A sealing head hangs in front of two columns. In each column this part joins the head's arm to the lift nut and to two nylon slides. Heights count from the nut's middle.

- It runs in the column's slot, 72 mm wide.
- Nut: 36 mm high, on the part's outer face, with the screw's axis 15 mm from that face. It has two M6 x 30 screws, 44 mm apart, with a grip of 21 mm, and needs grease from the inner side.
- Slides: 30 mm high, on the same face, with the same screws and grip.
- Arm: 12 mm thick, on the inner face, with four M8 x 20 bolts at ±18 mm across and at heights of 50 and 74 mm.
- The arm brings 490 N, 207 mm in front of the column's middle. No slide may press harder than 600 N, or cranking gets heavy.
- At the end stops, a forced crank puts 7 kN along the screw's axis.
- Dry room. 1,200 a year.

Everything bolts to two flat faces, so a flat plate does the job: 64 x 200 x 10 mm in S235, laser-cut, drilled, tapped and zinc-plated.

**Length.** The head's overhang makes 490 N x 207 mm. To keep each slide at 600 N their centres must stand 170 mm apart, and half a slide at each end makes 200 mm.

**Width.** 64 mm leaves 4 mm on each side in the slot.

**Thickness.** At a stop, 7 kN acts on the screw's axis, 20 mm from the middle of the plate. At the arm's bolt holes, which leave 48 mm of the width, this gives 7,000 x 20 / 800 + 7,000 / 480 = 190 N/mm², against a yield of 235.

**Threads.** Nuts for the arm's bolts would lie inside the column, out of a spanner's reach. All holes are therefore tapped through. The M6 screws find 9 mm of thread and the M8 bolts 8 mm. One more M6 hole, behind the nut's middle, takes a grease nipple.

The part in build123d (millimetres):

```python
"""Carriage web. Runs in the column's slot; its inner face is x = 0, its lower end z = 0 and the nut's middle z = 90."""

from build123d import *

SIDES = (-1, 1)
LIFT_RANGE = (-530, 90)  # the head's travel, down and up from the height at which it is drawn
TOP_BLOCK_Z = 1208
WEB_W, WEB_T, WEB_H = 64, 10, 200
WEB_Z = TOP_BLOCK_Z - LIFT_RANGE[1] - WEB_H
SLIDE_H = 30
LIFT_NUT_AT = 90
WEB_ROWS = (SLIDE_H / 2, LIFT_NUT_AT, WEB_H - SLIDE_H / 2)
WEB_SCREWS = 44
PLATE_TOP = 1045
LIFT_ARM_HOLES = (36, 24)
LIFT_ARM_AT = 25
LEFT = (0, -90, 0)
HANG = (Align.CENTER, Align.CENTER, Align.MAX)


def corners(across, along, u=0, v=0):
    return [(u + a * across / 2, v + b * along / 2) for a in SIDES for b in SIDES]


def drill(way, places, d, depth):
    """Holes into a face that looks that way."""
    with Locations(*[Location(p, way) for p in places]):
        Cylinder(d / 2, depth, align=HANG, mode=Mode.SUBTRACT)


with BuildPart() as web:
    Box(WEB_T, WEB_W, WEB_H, align=(Align.MIN, Align.CENTER, Align.MIN))
    drill(LEFT, [(0, s * WEB_SCREWS / 2, z) for s in SIDES for z in WEB_ROWS], 6, WEB_T)
    drill(LEFT, [(0, y, z) for y, z in corners(*LIFT_ARM_HOLES, 0, PLATE_TOP + LIFT_ARM_AT - WEB_Z)], 8, WEB_T)
    drill(LEFT, [(0, 0, LIFT_NUT_AT)], 6, WEB_T)  # for the nut's grease nipple

result = web.part
```
